Folding pipe racks need a rubber buffer so that they don't strike each other on the road. The buffer is bought: 120 mm in diameter, with a flat steel back and a central M10 stud that stands out 7.5 mm. It has to be carried on the side of a rack's post, a box section 90 mm wide with a 6 mm wall, and its whole back must be supported. A knock of 4 kN may land on the buffer's rim. Buffers are changed on site from the outside, with no access to the inside of the post. Every machine has four such places, so 48 parts are needed a year.

The buffer is wider than the post and its stud needs a thread, so a plate between them solves both. It is 130 mm square, which supports the full 120 mm back with 5 mm to spare.

The thickness is 8 mm, just over the stud's 7.5 mm. The stud gets its whole length of thread and doesn't touch the post behind, so the post needs no hole.

The plate stands out 20 mm on each side of the post. A 4 kN knock on the rim acts 15 mm outside the post's face: 60 N m on a 130 mm wide section gives 43 N/mm².

S355 is laser-cut with 25 mm corner radii, which leave no sharp corners to catch slings. The hole is tapped M10, and the plate is welded to the post and painted with it.

CAD program (build123d, mm):

```python
"""Buffer seat."""

from build123d import *

SHEET = 8
BUFFER_SEAT = (130, 130)
BUFFER_STUD = (10, 7.5)


def turned(point, centre, angle):
    """A point of a plane, turned anticlockwise about a centre."""
    arm = Vector(point[0] - centre[0], point[1] - centre[1]).rotate(Axis.Z, angle)
    return centre[0] + arm.X, centre[1] + arm.Y


def outline(*corners):
    """A polygon of corners (x, y) or (x, y, radius)."""
    with BuildSketch() as shape:
        Polygon(*(c[:2] for c in corners), align=None)
        for x, y, *radius in corners:
            if radius:
                fillet(shape.vertices().sort_by_distance((x, y, 0))[0], radius[0])
    face = shape.sketch.face()
    return face if face.normal_at().Z > 0 else -face


def oblong(x0, x1, y0, y1, *radius):
    return [(x0, y0, *radius), (x1, y0, *radius), (x1, y1, *radius), (x0, y1, *radius)]


def draw_plate(corners, holes=(), windows=()):
    faces = [outline(*c) for c in (corners, *windows)]
    with BuildSketch() as flat:
        add(faces[0])
        for window in faces[1:]:
            add(window, mode=Mode.SUBTRACT)
        for x, y, d in holes:
            with Locations((x, y)):
                Circle(d / 2, mode=Mode.SUBTRACT)
    return flat.sketch


def cut_plate(thickness, corners, holes=(), windows=(), slots=()):
    """A flat piece on z = 0. holes: (x, y, d); slots: (centre, radius, first angle, sweep, width)."""
    flat = draw_plate(corners, holes, windows)
    with BuildPart() as piece:
        with BuildSketch():
            add(flat)
            for centre, radius, first, sweep, width in slots:
                SlotArc(Edge.make_three_point_arc(*(turned((centre[0] + radius, centre[1]), centre, first + sweep * k / 2) for k in range(3))), width, mode=Mode.SUBTRACT)
        extrude(amount=thickness)
    return piece.part


x, y = BUFFER_SEAT[0] / 2, BUFFER_SEAT[1] / 2

result = cut_plate(SHEET, oblong(-x, x, -y, y, 25), [(0, 0, BUFFER_STUD[0])])
```
